Two battery packs slide into a drone's open tray from the front and must not slide out again. This is the stop at the tray's front edge. Zero is the tray's floor, at the plane 0.5 mm ahead of the packs; x runs across, y toward the packs.

- Packs: 1.9 kg each, edges rounded 5 mm, standing on 2 mm mats. One fills x = −80 to −26, the other −12 to 78.
- They can be lifted only 4.5 mm on the way in.
- A collar round the leads sticks out 4 mm from each pack's front, starting 7.5 mm above the floor.
- The packs must also be kept from shifting sideways.
- Tray: 1.5 mm sheet with 3.4 mm holes at x = −85, −19 and 83, y = 4.
- Straps hold the packs down. Allow 5 g forward, 93 N a pack.
- Swapped many times a day, in the wet. 100 a year.

The height is squeezed from both sides. The wall has to catch the packs, yet they rise only 4.5 mm and the lead collars begin at 7.5 mm. A wall 6 mm high stands 4 mm above the packs' undersides, so they pass over it and drop behind. It catches them on their rounded lower edge, so it relies on the straps to keep them from riding up.

Three guides, 12 mm high, reach 11 mm back: one outside each pack and one between them, each with 1 mm of play. They keep the packs apart and in line. They also hold the screws, which come up through the tray into 2.3 mm pilots 10 mm deep, so nothing stands in the packs' way.

The wall is 6 mm thick with its top edges rounded, because packs are dragged across it all day. PA12 is tough and won't cut a pack's wrap. At 100 a year it is printed from powder.

The model, in build123d:

```python
"""Pack sill. The packs slide in over it and drop behind it."""

from build123d import *

TAPPING_PILOT = 2.3
UP = (0, 0, 1)
PACK_W = 90
PACK_T = 54
DARK_PACK_X = -53
BLUE_PACK_X = 33
PACK_PLAY, GUIDE_W, GUIDE_SCREW = 0.5, 8, 4
SILL = (6, 6, 11, 12)


def rod(at, along, d, length, mode=Mode.ADD):
    with BuildSketch(Plane(origin=at, z_dir=along)) as sketch:
        Circle(d / 2)
    extrude(sketch.sketch, amount=length, mode=mode)


def block(xs, ys, zs, radius=0, mode=Mode.ADD):
    """A block between two sizes on each axis, with its upright edges rounded."""
    with BuildSketch(Plane.XY.offset(zs[0])) as sketch:
        with Locations((sum(xs) / 2, sum(ys) / 2)):
            Rectangle(xs[1] - xs[0], ys[1] - ys[0])
        if radius:
            fillet(sketch.vertices(), radius)
    extrude(sketch.sketch, amount=zs[1] - zs[0], mode=mode)


def about(size, middle=0):
    return middle - size / 2, middle + size / 2


PACKS = [(DARK_PACK_X, PACK_T, PACK_W), (BLUE_PACK_X, PACK_W, PACK_T)]  # place, width and height as they lie
PACK_SIDES = [edge for x, width, _ in PACKS for edge in about(width + 4 * PACK_PLAY, x)]
GUIDES = [(PACK_SIDES[0] - GUIDE_W, PACK_SIDES[0]), (PACK_SIDES[1], PACK_SIDES[2]), (PACK_SIDES[3], PACK_SIDES[3] + GUIDE_W)]


def pack_stop(toward, wall, height, length, guide_height):
    """A wall across the tray with its face at y = 0, and three guides that reach toward the packs."""
    with BuildPart() as part:
        block((GUIDES[0][0] + 3, GUIDES[-1][1] - 3), sorted((0, -toward * wall)), (0, height))
        fillet(part.edges().filter_by(Axis.X).group_by(Axis.Z)[-1], 1)
        for xs in GUIDES:
            block(xs, sorted((-toward * wall, toward * length)), (0, guide_height), 3)
            rod((sum(xs) / 2, toward * GUIDE_SCREW, 0), UP, TAPPING_PILOT, 10, Mode.SUBTRACT)
    return part.part


result = pack_stop(1, *SILL)
```
